Two tanks hang side by side in a deck, 36 a year, in a wafer-cleaning bench; x runs from the deck's middle, y rearward from the tanks' centres. It lies on a bearer under x 0, between PP bulkheads at x ±395, a front board at y −330 and a rear wall at y 280; chemical splashes must drain to a tray. Each tank, about 50 kg full, is lowered in at x ±200: its body is 280 × 300 mm, fittings below reach y 192, and a collar 360 mm wide rests on the deck from y −215, with M6 screws 150 mm off centre at y −203. Pipes of 20 mm pass at (−43, 167) and (25, 230), a motor lead at (−370, 225), and a 25 mm overflow pipe, lowered with the left tank, at (−82, 245); lid posts stand at x −268 and −132, y 195–255.

PP stands the splashes and welds to the bay's walls on all four sides. The deck is routed from 15 mm plate, since two large openings weaken it.

Each tank opening is 285 × 347 mm. That is 2.5 mm clear of the body at the sides and front, and runs back to y 194.5, because the fittings under the tank must pass too. A notch 30 mm wide, out to y 260, lets the overflow pipe go down with the left tank.

The collar laps the deck by 37 mm at each side and 62 mm in front. If half a tank's 500 N rests on the outer strip, 34 mm from the bulkhead, the stress there is 250 × 34 / (347 × 15² / 6) = 0.7 MPa.

In front of the collars, 54 holes of 10 mm let spills through to the tray. Pipes and the lead have holes of 22 mm. The four tank screws go into M6 threads in the plate.

The model, in build123d:

```python
"""Perforated deck. z runs up from the floor under the bench, 735 mm below the deck's underside."""

from build123d import *

UP = Vector(0, 0, 1)
SIDES = (-1, 1)
CUT = Mode.SUBTRACT


def about(middle, size):
    return middle - size / 2, middle + size / 2


def onward(start, size):
    return start, start + size


def ends(span):
    """A single number is a width about the origin."""
    return tuple(sorted(span)) if isinstance(span, tuple) else about(0, span)


def row(count, pitch, middle=0):
    return [middle + pitch * (k - (count - 1) / 2) for k in range(count)]


def grid(xs, ys, zs):
    xs, ys, zs = (values if isinstance(values, (list, tuple)) else [values] for values in (xs, ys, zs))
    return [(x, y, z) for x in xs for y in ys for z in zs]


TANK_Y = 400
STATION = 400
PLATE, THICK_PLATE, CORNER_R = 10, 15, 6
MODULE_W = 2 * STATION - PLATE
SINK_Y = (55, 680)
DECK_Z = (735, 750)
DECK_Y = (SINK_Y[0] + THICK_PLATE, SINK_Y[1])
TANK = (260, 280)
WEIR_Z = (DECK_Z[1] + PLATE, 865)
TANK_X_OUT = TANK[0] / 2 + PLATE
TANK_Y_OUT = TANK[1] / 2 + PLATE
GUTTER_Y = 167
TANK_SCREWS = grid(row(2, 300), -203, 0)
PIPE_D = 20
WATER_Z = 420
VALVE_Y = 100
SPRAY_Y = 230
DRAIN_AT = (118, VALVE_Y, 215)
DOSING_AT = (157, GUTTER_Y, WATER_Z)
OVERFLOW_D = 25
OVERFLOW_Y = 245
SPRAY_AT = (-175, SPRAY_Y, WATER_Z)
DUMP_Y = (-85, 192)
KNUCKLE = 30
KNUCKLE_L = 120
LID_LEAD = 95
LID_AXIS, LID_POST_X = (0, 225, WEIR_Z[1] - KNUCKLE / 2), onward(KNUCKLE_L / 2 + 0.5, THICK_PLATE)


def prism(axis, corners, span, mode=Mode.ADD):
    """An outline in the two other coordinates, extruded over a span of the axis. A third number rounds its corner."""
    low, high = ends(span)
    plane = {"x": Plane.YZ.offset(low), "y": Plane.XZ.offset(-high), "z": Plane.XY.offset(low)}[axis]
    with BuildSketch(plane) as outline:
        Polygon(*[corner[:2] for corner in corners], align=None)
        for u, v, r in (corner for corner in corners if any(corner[2:])):
            fillet(outline.vertices().sort_by_distance((u, v, 0))[0], r)
    extrude(outline.sketch, amount=high - low, dir=plane.z_dir, mode=mode)


def block(x, y, z, r=0, axis="z", mode=Mode.ADD):
    """A block over three spans; r rounds the edges along the axis."""
    spans = {"x": ends(x), "y": ends(y), "z": ends(z)}
    along = spans.pop(axis)
    (u0, u1), (v0, v1) = spans.values()
    prism(axis, [(u0, v0, r), (u1, v0, r), (u1, v1, r), (u0, v1, r)], along, mode)


def pocket(x, y, z, r=0, axis="z"):
    block(x, y, z, r, axis, CUT)


def rods(places, way, d, length, mode=Mode.ADD):
    places = places if isinstance(places, list) else [places]
    with Locations(*[Plane(place, z_dir=way).location for place in places]):
        Cylinder(d / 2, length, align=(Align.CENTER, Align.CENTER, Align.MIN), mode=mode)


def holes(places, way, d, depth):
    rods(places, way, d, depth, CUT)


def deck():
    block(MODULE_W, tuple(y - TANK_Y for y in DECK_Y), DECK_Z)


def deck_holes(side, places, d):
    """The places are measured from the centre of the tank on that side of the deck."""
    holes([(place[0] + side * STATION / 2, place[1], DECK_Z[0]) for place in places], UP, d, THICK_PLATE)


def lid_lead():
    return -LID_POST_X[1] - LID_LEAD, LID_AXIS[1]


with BuildPart() as p:
    deck()
    for side in SIDES:
        pocket(about(side * STATION / 2, 2 * TANK_X_OUT + 5), (-TANK_Y_OUT - 2.5, DUMP_Y[1] + 2.5), DECK_Z, CORNER_R)
        deck_holes(side, TANK_SCREWS, 6)
        deck_holes(side, grid(row(9, 40), row(3, 30, -270), 0), 10)
    deck_holes(-1, [DOSING_AT, lid_lead()], PIPE_D + 2)
    deck_holes(1, [SPRAY_AT], PIPE_D + 2)
    pocket(about(DRAIN_AT[0] - STATION / 2, OVERFLOW_D + 5), (0, OVERFLOW_Y + OVERFLOW_D / 2 + 2.5), DECK_Z, CORNER_R)

result = p.part
```
